On an oven's front, two hand valves stand one above the other. The user must see from their knobs whether each is shut. Datum: the point midway between the valve axes, on the front wall (mm).
- Vacuum valve 32.5 above, vent valve 32.5 below. Each has an M16 × 1 neck that stands 6 out of the wall and takes a nut 2.5 thick.
- The knobs are 40 across, with a pointer line, and start 8 in front of the wall.
- Vacuum valve: shut with the pointer up, open with it to the left. Vent valve: shut with the pointer up; it opens over three turns.
- Free wall: 76 above, 82 below, 67 to the right, 60 to the left. A controller 96 wide sits above on the same centre line.
- It is wiped with laboratory cleaners, and the marks must last.
- One per oven, 2,000 a year.

Four positions need a mark: shut and open, for each valve. A vent valve that opens over three turns misses the brief: after one, two or three whole turns it is open, but its pointer is back at the shut mark and its knob looks shut. No mark on the plate can mend this. So I ask the valve's designer for a quarter-turn valve with the same neck and stem and a bore of 2 mm, which still lets the air in slowly. It must be shut with the pointer up and open with it to the left, like the vacuum valve, and the plate has its open line there, 26 mm to the left of the axis. Only with that valve does the plate meet the brief.

I cut a flat plate from 0.8 mm aluminium 5052 and anodise it blue, 15 µm thick, which stands wiping. The valves' own nuts hold it through two holes of 16.3 mm, so it needs no screws or glue, and with two necks through it it cannot turn. The necks leave 6 − 2.5 = 3.5 mm for a plate, so the nuts keep their full thread.

Each mark is a line 6 long and 0.4 wide, centred 26 mm from the valve's axis. It starts at 23 mm, which is 3 mm outside the knob, so the knob does not cover it. The lines are sunk 0.3 mm and cannot be wiped off as print can. But they are all alike, and alone they do not say which of a valve's two means shut. So SHUT stands above each upper line and OPEN to the left of each left-hand one, in letters 3 mm high. The tightest place, above the top line, has 6 mm, which leaves 1.5 mm below the word and 1.5 mm above it. The letters are sunk like the lines, in strokes of the same width, and both are cut after the blue anodising, so that they show bright on the blue. The plate is then anodised once more, without dye, because the cleaners would stain bare metal in the cuts.

The plate is 96 wide to line up with the controller, and 135 high with 4 mm corners.

The model, in CadQuery:

```python
"""Dial plate."""

import cadquery as cq

CLEAR = {3: 3.4, 3.5: 4, 4: 4.5, 5: 5.5, 6: 6.6, 10: 11, 16: 16.3}  # clearance holes by thread
VACUUM_Z = 212
VENT_Z = 147
DIAL_W, DIAL_H, DIAL_T, TICK_R, TICK_L = 96, 135, 0.8, 26, 6
LETTER_H, LETTER_PITCH, WORD_L, WORD_GAP = 3, 2.8, 10.4, 1.5

HOLE_Y = (VACUUM_Z - VENT_Z) / 2
DIAL_HOLES = [(0, -HOLE_Y), (0, HOLE_Y)]

# for each valve: shut above its axis, open to the left
TICKS = (
    cq.Workplane("XY", origin=(0, 0, DIAL_T))
    .pushPoints([(x, y + TICK_R) for x, y in DIAL_HOLES])
    .rect(0.4, TICK_L)
    .extrude(-0.3)
    .pushPoints([(x - TICK_R, y) for x, y in DIAL_HOLES])
    .rect(TICK_L, 0.4)
    .extrude(-0.3)
)

# outlines of the letters, 2 wide and 3 high in strokes of 0.4; O and P have an island
LETTERS = {
    "S": [[(0, 0), (2, 0), (2, 1.7), (0.4, 1.7), (0.4, 2.6), (2, 2.6),
           (2, 3), (0, 3), (0, 1.3), (1.6, 1.3), (1.6, 0.4), (0, 0.4)]],
    "H": [[(0, 0), (0.4, 0), (0.4, 1.3), (1.6, 1.3), (1.6, 0), (2, 0),
           (2, 3), (1.6, 3), (1.6, 1.7), (0.4, 1.7), (0.4, 3), (0, 3)]],
    "U": [[(0, 0), (2, 0), (2, 3), (1.6, 3), (1.6, 0.4), (0.4, 0.4), (0.4, 3), (0, 3)]],
    "T": [[(0.8, 0), (1.2, 0), (1.2, 2.6), (2, 2.6), (2, 3), (0, 3), (0, 2.6), (0.8, 2.6)]],
    "O": [[(0, 0), (2, 0), (2, 3), (0, 3)],
          [(0.4, 0.4), (1.6, 0.4), (1.6, 2.6), (0.4, 2.6)]],
    "P": [[(0, 0), (0.4, 0), (0.4, 1.3), (2, 1.3), (2, 3), (0, 3)],
          [(0.4, 1.7), (1.6, 1.7), (1.6, 2.6), (0.4, 2.6)]],
    "E": [[(0, 0), (2, 0), (2, 0.4), (0.4, 0.4), (0.4, 1.3), (2, 1.3),
           (2, 1.7), (0.4, 1.7), (0.4, 2.6), (2, 2.6), (2, 3), (0, 3)]],
    "N": [[(0, 0), (0.4, 0), (0.4, 2.17), (1.6, 0), (2, 0),
           (2, 3), (1.6, 3), (1.6, 0.83), (0.4, 3), (0, 3)]],
}

# each word with its lower left corner, beyond the outer end of its line
WORD_R = TICK_R + TICK_L / 2 + WORD_GAP
WORDS = [("SHUT", x - WORD_L / 2, y + WORD_R) for x, y in DIAL_HOLES]
WORDS += [("OPEN", x - WORD_R - WORD_L, y - LETTER_H / 2) for x, y in DIAL_HOLES]

lettering = cq.Workplane("XY", origin=(0, 0, DIAL_T))
for word, left, foot in WORDS:
    for k, letter in enumerate(word):
        for outline in LETTERS[letter]:
            points = [(left + k * LETTER_PITCH + x, foot + y) for x, y in outline]
            lettering = lettering.polyline(points).close()
lettering = lettering.extrude(-0.3)

dial = (
    cq.Workplane("XY")
    .box(DIAL_W, DIAL_H, DIAL_T, centered=(True, True, False))
    .edges("|Z")
    .fillet(4)
    .faces(">Z")
    .workplane(origin=(0, 0, DIAL_T))
    .pushPoints(DIAL_HOLES)
    .hole(CLEAR[16])
    .cut(TICKS)
    .cut(lettering)
)

result = dial
```
